- Helps to carry the rear extension of a carrier's load deck, which draws out by 243 mm. A separate slide in the middle guides the extension; this one, to one side, must carry without forcing it out of line.
- Datum: the outer face of the bush in the deck tube's mouth, y outward, extension closed.
- The deck tube has a 27 mm bore and runs far inward. Its mouth holds a bush with two tongues, 25.3 mm apart, above and below the slide; the sides are open.
- Its outer end is welded square against a round cross tube whose near face is at y = 69. The extension's deck strip, a 3 mm sheet that takes the load, lies on top of the slide from y = 9 to that end, and is welded to it too.
- A hand screw, M8 with a nylon tip, clamps it from below at y = -26, in any position.
- Worst load: 375 N on the extension, 289 mm beyond the mouth when fully drawn.
- Rain, dust and scratches. The yearly number is 200.

This slide must not guide, so it needs play. A 24 mm tube between tongues 25.3 mm apart keeps about 0.6 mm above and below once coated, and more to the sides. It takes up load only when the extension sags that far.

For strength I assume that it has to carry everything alone: 375 N x 289 mm is 108 N m. With a 2.5 mm wall the tube has 824 mm³, which gives 132 MPa in S235, just over half its yield.

The length follows from the overhang. I want about as much tube inside as the load's lever outside. At 600 mm, some 286 mm stay in the deck tube when it is fully drawn.

There is nothing else on it. The clamp screw needs plain wall wherever the extension stands. So the slide is sawn off square at both ends, ready for the weld outside and a glide plug inside.

The model, in CadQuery:

```python
"""Rear slide. x runs outward along its axis from its inner end, which is at the brief's y = -531 when the extension is closed."""

import cadquery as cq

SLIDE_D, SLIDE_WALL = 24, 2.5
REAR_SLIDE_L = 600

result = (
    cq.Workplane("YZ")
    .circle(SLIDE_D / 2)
    .circle(SLIDE_D / 2 - SLIDE_WALL)
    .extrude(REAR_SLIDE_L)
)
```
